Four pivots on each robot run on pairs of taper roller bearings; a small ring between the two inner rings sets how tightly each pair runs. That makes 2,000 a year.

- Shaft: 34.98 mm. Bearings: 35 × 62 × 18 mm.
- The outer rings stand 8.00 mm apart, on a split ring with a 54 mm bore.
- The pair must run with 0.03 mm of preload once clamped.
- An M10 screw clamps the inner rings with about 40 kN, all through this ring.
- Grease enters from outside, at mid-width, and has to reach both bearings.

Width is what matters: 8.00 less 0.03 gives 7.97 mm, as drawn, for bearings whose inner and outer rings end flush beside the split ring. Real ones stray from that by a tenth of a millimetre or more, several times the preload, so each ring is ground for its own pair. With the bearings in their housing and a 9 mm master ring of the same section clamped between them, the end play is measured; the ring's width is 9 mm less that play, less 0.03 mm. Turning alone won't hold that reliably, so the ring is turned from hollow bar, 9 mm wide, and its faces are then ground to length.

The bore is 35.2 mm, loose enough to slip over the shaft, since the bearings do the centring. The outside is 40 mm, the most that bearing tables allow against this end of a 32007's inner ring; at 42 mm, 2 mm over that, the ring might rub the rollers' cage. This leaves a gap 7 mm high to the split ring all round, through which the grease spreads to both sides.

At 40 mm outside and with 0.5 mm chamfers at the bore, each face still has about 227 mm². The clamping force puts 40,000 / 227 = 176 MPa on it. Tempered 42CrMo4 bears that without yielding. The ring shortens by about 0.005 mm, but so does the master ring under the same screw, so the measured play already allows for it.

The model, in CadQuery:

```python
"""Rod spacer."""

import cadquery as cq

ROD_BEARING_BORE = 35  # ISO 355 taper roller bearing 32007
RIB = 8
PRELOAD = 0.03

inner, outer, width = ROD_BEARING_BORE / 2 + 0.1, ROD_BEARING_BORE / 2 + 2.5, RIB - PRELOAD  # any larger outside may rub the rollers' cage

result = (
    cq.Workplane("XY")
    .workplane(offset=-width / 2)
    .circle(outer)
    .circle(inner)
    .extrude(width)
    .edges(cq.selectors.RadiusNthSelector(0))
    .chamfer(0.5)
)
```
